In a robot's wrist this shaft takes the drive from a mitre gear to the wave generator of a strain wave gear. Distances run from the point where the wrist's two axes cross, positive towards the tool. The mitre gear's 8 mm bore runs from 8.3 to 19 mm, with a 0.5 mm shim behind it. A 608 bearing (8 × 22 × 7) follows from 19.5 to 26.5 mm, and the wave generator, bore 8 mm, from 31 to 42 mm. A 696 bearing (6 × 15 × 5) lies on the far side, from −15 to −20 mm. Another shaft's end comes within 8 mm of the axis at the crossing. The torque is at most 1.05 N m, at 5,800 rpm, in grease. 500 shafts a year.

The neighbours fix where each seat lies; what remains is to make them assemble in order. The shaft is turned from C45, 62 mm long, with two keyways milled in.

An 11 mm collar, 4.5 mm long, gives both the wave generator and the 608 bearing a shoulder. From there everything else slides on from the far end, so the diameters step down: 8.008 mm for the bearing's press fit, 7.97 mm for the gear, 7.8 mm past the crossing, and 6.008 mm for the small bearing. The thinner middle lets gear and shim pass freely, and clears the other shaft by 4 mm.

Gear and wave generator are both keyed and bonded. Their keyways are 2 mm wide and 1.2 mm deep. On the 6.8 mm core that remains, 1.05 N m gives about 17 MPa, so C45 needs no hardening.

The part in build123d (millimetres):

```python
"""J6 input shaft. z = 0 is where the wrist's axes cross, and z points away from the tool, so the brief's distances change sign here."""

import math
from collections import namedtuple
from build123d import *

STOCK = 3
LEAD = 0.4
EDGE_BREAK = 0.3  # how far a countersink reaches past the rim of its hole
SNUG = 0.008
Thread = namedtuple("Thread", "pitch core clearance head key sink")
THREADS = {2.5: Thread(0.45, 2.05, 2.9, 4.5, 2, 5), 3: Thread(0.5, 2.5, 3.4, 5.5, 2.5, 6), 4: Thread(0.7, 3.3, 4.5, 7, 3, 8), 5: Thread(0.8, 4.2, 5.5, 8.5, 4, 9.5),
           6: Thread(1, 5, 6.6, 10, 5, 11), 8: Thread(1.25, 6.8, 9, 13, 6, 14), 10: Thread(1.5, 8.5, 11, 16, 8, 18), 9.728: Thread(0.907, 8.8, 10, 10, 5, 14),
           12: Thread(1, 11, 12.4, 18, 10, 20), 20: Thread(1.5, 18.5, 20.4, 30, 17, 33), 28: Thread(1, 27, 29, 0, 0, 0)}  # from 12 up, the fine threads of fittings and sleeves
MITRE_SHIM = 0.5
Key = namedtuple("Key", "width length in_shaft in_hub")
KEYS = {8: Key(2, 8, 1.2, 1), 14: Key(5, 16, 3, 2.3), 19: Key(6, 20, 3.5, 2.8)}  # DIN 6885 A, by shaft
GEAR_SEAT = 7.97  # under a small gear that is keyed, and bonded with retaining compound
MITRE_BACK = 19
MITRE_SEAT = MITRE_BACK + MITRE_SHIM
X = Vector(1, 0, 0)
Z = Vector(0, 0, 1)
DRILL_POINT, LARGEST_DRILL = math.tan(math.radians(20)), 25  # larger drills are flat
Faced = namedtuple("Faced", "plane corners stock", defaults=[STOCK + 4])  # an open face: the stock above the plane goes
Pocket = namedtuple("Pocket", "plane corners depth")  # the plane is its floor
Profiled = namedtuple("Profiled", "plane corners depth stock")  # above the plane, all that lies outside the outline goes
Slit = namedtuple("Slit", "plane corners width")
Seat = namedtuple("Seat", "spots up d depth lead cored fits", defaults=[LEAD, 0, False])  # a round seat with a flat floor; one with a lead-in is a fit
Reamed = namedtuple("Reamed", "spots up d depth")
Tapped = namedtuple("Tapped", "spots up d depth drilled", defaults=[0])
Funnel = namedtuple("Funnel", "spots up d")  # a cone of 60 degrees
Sunk = namedtuple("Sunk", "spots up d")  # a countersink breaks the mouth of a hole of this size
Groove = namedtuple("Groove", "spots up d depth bore")  # for a circlip
Keyway = namedtuple("Keyway", "shaft z")  # on the +x side of a shaft along z


def cos(degrees):
    return math.cos(math.radians(degrees))


def tan(degrees):
    return math.tan(math.radians(degrees))


def frame(origin, up, across=None):
    """A plane that looks along up; upright planes have their y pointing to the sky."""
    up = Vector(up).normalized()
    return Plane(origin, across or (X if abs(up.Z) > 0.999 else Z.cross(up)), up)


def turns(corners):
    """Each corner (x, y, radius) of an outline, with the ways in and out of it."""
    points = [Vector(x, y) for x, y, _ in corners]
    return [(p, (p - points[k - 1]).normalized(), (points[(k + 1) % len(points)] - p).normalized(), corners[k][2]) for k, p in enumerate(points)]


def corner_arcs(corners):
    """Start, middle and end of each corner's arc, and its radius, negative where it turns right."""
    arcs = []
    for p, a, b, r in turns(corners):
        half = a.get_angle(b) / 2
        middle = p + (b - a).normalized() * (r / cos(half) - r) if r else p
        arcs.append((p - a * r * tan(half), middle, p + b * r * tan(half), math.copysign(r, a.cross(b).Z)))
    return arcs


def inset(corners, by):
    """An anticlockwise outline moved inward."""
    moved = [(p + Z.cross(a + b) * (by / (1 + a.dot(b))), r and max(r - by * math.copysign(1, a.cross(b).Z), 1)) for p, a, b, r in turns(corners)]
    return [(p.X, p.Y, r) for p, r in moved]


def outline(corners, plane=Plane.XY):
    arcs, edges = corner_arcs(corners), []
    for k, (start, middle, end, r) in enumerate(arcs):
        if arcs[k - 1][2] != start:
            edges.append(Edge.make_line(arcs[k - 1][2], start))
        if r:
            edges.append(Edge.make_three_point_arc(start, middle, end))
    return plane * Face(Wire(edges))


def steps(z, *rows):
    """A turned contour as points (diameter, z): it starts at z, and each row is a diameter and the z where it ends."""
    points = []
    for d, end in rows:
        points += [(d, z), (d, end)]
        z = end
    return points


Turned = namedtuple("Turned", "outside inside lead", defaults=[(), LEAD])


def half_section(shape):
    """The half section (radius, z) of a turned piece, anticlockwise, with a chamfer on each square edge."""
    inside = shape.inside or [(0, shape.outside[0][1]), (0, shape.outside[-1][1])]
    corners = [(d / 2, z, 0) for d, z in [*shape.outside, *inside[::-1]]]
    points = []
    for k, (p, a, b, _) in enumerate(turns(corners)):
        size = min(shape.lead, *(0.45 * math.dist(corners[k], corners[(k + j) % len(corners)]) for j in (-1, 1)))
        points += [p - a * size, p + b * size] if p.X and size > 0.1 and a.cross(b).Z > 0.99 else [p]
    return [(p.X, p.Y) for p in points]


def profile(points):
    """A sketch of points (radius, z), to be revolved about z."""
    with BuildSketch(Plane.XZ) as sketch:
        Polygon(*points, align=None)
    return sketch.sketch


def turned(shape):
    return profile(half_section(shape))


def drill_depth(hole):
    """How deep the drill goes under a tap or a reamer."""
    if isinstance(hole, Tapped):
        return hole.drilled or hole.depth + 2.5 * THREADS[hole.d].pitch
    return hole.depth + isinstance(hole, Reamed)


def hole_section(hole):
    r = hole.d / 2
    if isinstance(hole, (Seat, Groove)):
        lead = getattr(hole, "lead", 0)
        return [*([(r + lead, 0)] if lead else []), (r, -lead), (r, -hole.depth), (0, -hole.depth)]
    if isinstance(hole, Sunk):
        return [(r + EDGE_BREAK, 0), (0, -r - EDGE_BREAK)]
    if isinstance(hole, Funnel):
        return [(r, 0), (0, -r / tan(30))]
    core, deep = THREADS[hole.d].core / 2 if isinstance(hole, Tapped) else r, drill_depth(hole)
    return [(r, 0), *([(r, -hole.depth), (core, -hole.depth)] if core < r else []), (core, -deep), (0, -deep - core * DRILL_POINT * (2 * core <= LARGEST_DRILL))]


def keyway_plane(way):
    return Plane((way.shaft / 2 - KEYS[way.shaft].in_shaft, 0, way.z), Z, X)


def machine(features):
    """Cuts the features out of the part that is being built."""
    for feature in features:
        if isinstance(feature, (Faced, Pocket, Slit)):
            extrude(outline(feature.corners, feature.plane), feature[2], dir=feature.plane.z_dir, mode=Mode.SUBTRACT, clean=False)
        elif isinstance(feature, Profiled):
            waste = outline(inset(feature.corners, -feature.stock), feature.plane) - outline(feature.corners, feature.plane)
            extrude(waste, feature.depth, dir=feature.plane.z_dir, mode=Mode.SUBTRACT)
        elif isinstance(feature, Keyway):
            with BuildSketch(keyway_plane(feature)) as slot:
                SlotOverall(KEYS[feature.shaft].length, KEYS[feature.shaft].width)
            extrude(slot.sketch, feature.shaft, mode=Mode.SUBTRACT)
        else:
            section = Face(Wire.make_polygon([(r, 0, z) for r, z in [(0, 0), *hole_section(feature)]]))
            cutter = Solid.revolve(section, 360, Axis.Z)
            add([frame(spot, feature.up).location * cutter for spot in feature.spots], mode=Mode.SUBTRACT, clean=False)


Round = namedtuple("Round", "shape features", defaults=[()])  # turned, then milled
TOP_BEARING = 15
MITRE_TOE, MITRE_KEY = 8, MITRE_BACK - 5.5
WAVE_TOP = -31
WAVE_LENGTH = 11
INPUT_SHAFT = Round(Turned(steps(WAVE_TOP - WAVE_LENGTH, (GEAR_SEAT, WAVE_TOP), (11, -MITRE_SEAT - 7), (8 + SNUG, -MITRE_SEAT), (GEAR_SEAT, -MITRE_TOE), (7.8, TOP_BEARING),
                                 (6 + SNUG, TOP_BEARING + 5)), lead=0.3), [Keyway(8, WAVE_TOP - WAVE_LENGTH / 2), Keyway(8, -MITRE_KEY)])
piece = INPUT_SHAFT

with BuildPart() as part:
    revolve(turned(piece.shape), Axis.Z)
    machine(piece.features)

result = part.part
```
